A strapped battery pack must not slide on a drone's smooth top deck or rub on the deck's screws. Two pads, one each side of the middle line, keep it off them.

The deck is flat and 32.4 mm wide here. Screw heads, 5.7 mm across and 1.65 mm high, stand at 12 mm to each side and 42 mm fore and aft of the middle. Pack and payload press with up to 107 N on the pair. They live outdoors, in sun and dust. One pattern should do for both sides; 4,000 pads a year.

Rubber grips the pack, and EPDM stands sun and weather. The pad is flat, so a steel-rule die cuts it from 3 mm strip, and any outline costs the same.

Three millimetres puts the pack 1.35 mm above the screw heads. The load takes up more than half of that at the rear screws. Spread evenly, 107 N over two pads of 450 mm² is 0.12 MPa, which squeezes soft rubber by about 0.1 mm. But the drone balances only with pack and payload over the middle, and the pads reach 37.6 mm ahead of it and only 10.4 mm behind. So the load bears on their rear 28 mm, peaks at about 0.42 MPa and squeezes the rear ends by about 0.35 mm. The pack tilts with them and sinks 0.35 x 60 / 28 = 0.75 mm at the rear screws, which still leaves it 0.6 mm clear.

Each pad is 48 mm long and up to 11.5 mm wide. Its outer edge stops 0.3 mm inside the deck's edge, and its front end stays 1.5 mm clear of the screw head. The outline is not symmetrical, so the second pad is the same cut turned over, and is glued by its other face.

The model, in FreeCAD:

```python
"""Battery pad."""

import math

import FreeCAD as App
import Part
from FreeCAD import Vector

PAD_T = 3  # keeps the pack 0.6 mm clear of the rear screw heads under full load
PAD_OUTLINE = [(6.2, 10.4, 1.5), (12.5, 10.4, 3), (15.9, 4.5, 4), (15.9, -30.5, 4), (12.8, -37.6, 2.5), (7, -37.6, 2), (6.2, -33, 2), (7.8, -28.5, 2), (4.4, -18, 3), (4.6, -8.7, 2), (7.2, -4.5, 3)]


def rounded(corners):
    """A face through corners (x, y, radius)."""
    points = [Vector(x, y, 0) for x, y, _ in corners]
    arcs = []
    for i, (x, y, radius) in enumerate(corners):
        corner = points[i]
        to_prev = (points[i - 1] - corner).normalize()
        to_next = (points[(i + 1) % len(points)] - corner).normalize()
        half = to_prev.getAngle(to_next) / 2
        setback = radius / math.tan(half)
        bisector = (to_prev + to_next).normalize()
        start = corner + to_prev * setback
        middle = corner + bisector * (radius / math.sin(half) - radius)
        end = corner + to_next * setback
        arcs.append((start, middle, end))

    edges = []
    for i, (start, middle, end) in enumerate(arcs):
        next_start = arcs[(i + 1) % len(arcs)][0]
        edges.append(Part.Arc(start, middle, end).toShape())
        edges.append(Part.LineSegment(end, next_start).toShape())
    return Part.Face(Part.Wire(edges))


pad = rounded(PAD_OUTLINE).extrude(Vector(0, 0, PAD_T))

result = pad
Part.show(result)
```
